On the back of a boom, a pair of lugs anchors the cylinder that swings the dipper. The pin lies 113 mm above the 12.7 mm top plate, and the cylinder runs toward the elbow within about 9° of that plate, pulling with up to 279 kN on the pair. Under the plate, cross walls stand about 60 mm ahead of the pin, on the elbow side, and 350 mm behind it.

The cylinder's eye is 80 mm wide. Each lug holds a collar of 95.25 mm diameter and 88 mm length. The machine hammers rock outdoors; 60 lugs are needed a year.

The pull runs almost along the plate, 113 mm above it, so it tries to tip the lug toward the elbow: 140 kN × 0.113 m = 16 kN m. The rear end lifts and the front end presses down. Thin top plate resists neither well, but the cross walls do, so I let the lug end over them: 72 mm ahead of the pin and 370 mm behind.

In 19 mm S355 that 442 mm foot has a modulus of 620,000 mm³, and the bending stress is about 25 MPa. The long rear slope also lets the stiffness fade out gently, which helps a weld that sees hammering.

Round the pin the radius is 68 mm, leaving 20 mm of steel outside the 95.65 mm hole, and the collar is welded in there. Both ends are 15 mm high and blunt, so the fillet can run right round. It is a flat cut with one bored hole.

The part in CadQuery (millimetres):

```python
"""Dipper cylinder lug."""

import math
import cadquery as cq

T13 = 12.7
T19 = 19.05
BOSS_GAP = 0.2  # play a side of a boss, which is cold-drawn tube, in its bored hole
TOE = 15  # blunt end of a lug or gusset
LARGE_COLLAR = 95.25
BOOM_CHORD = 4360
BOOM_END_R = 74
CROWN_OUT = (2205, 1665)
CROWD_PIN = (2870, 1335)
LUG_R = 68
CROWD_LUG = (72, 370)


def step(p, length, way, left=0):
    c, s = math.cos(math.radians(way)), math.sin(math.radians(way))
    return (p[0] + length * c - left * s, p[1] + length * s + left * c)


def heading(p, q):
    return math.degrees(math.atan2(q[1] - p[1], q[0] - p[0]))


def crossing(p, way, q, other):
    return step(p, math.dist(p, q) * math.sin(math.radians(other - heading(p, q))) / math.sin(math.radians(other - way)), way)


def tangent(a, b):
    """The straight from corner (x, y) or circle (x, y, r) a to b: its two ends and its heading."""
    ra, rb = (n[2] if len(n) > 2 else 0 for n in (a, b))
    way = heading(a, b) + math.degrees(math.asin((ra - rb) / math.dist(a[:2], b[:2])))
    return step(a, 0, way, -ra), step(b, 0, way, -rb), way


TIP_END = (BOOM_CHORD, 0, BOOM_END_R)
OUT_TOP = tangent(TIP_END, CROWN_OUT)


def boss_hole(boss):
    """Radius of the hole that a collar or hub is welded into. It is cut under size and bored; plates that share a boss are slid on it before they are welded."""
    return boss / 2 + BOSS_GAP


def foot_lug(height, ahead, behind, radius, collar):
    """A lug that stands on a flat face; the pin lies over its origin."""
    eye = (0, height, radius)
    arc_start = tangent((ahead, TOE), eye)[1]
    arc_end = tangent(eye, (-behind, TOE))[0]
    return (
        cq.Workplane("XY")
        .moveTo(-behind, 0)
        .lineTo(ahead, 0)
        .lineTo(ahead, TOE)
        .lineTo(*arc_start)
        .threePointArc((0, height + radius), arc_end)
        .lineTo(-behind, TOE)
        .close()
        .moveTo(0, height)
        .circle(boss_hole(collar))
        .extrude(T19)
    )


def seat_of(pin, face, thickness):
    """Where a pin's lug stands on the plate over an edge, and how high the pin lies."""
    foot = crossing(step(face[0], 0, face[2], -thickness), face[2], pin, face[2] + 90)
    return foot, math.dist(foot, pin)


result = foot_lug(seat_of(CROWD_PIN, OUT_TOP, T13)[1], *CROWD_LUG, LUG_R, LARGE_COLLAR)
```
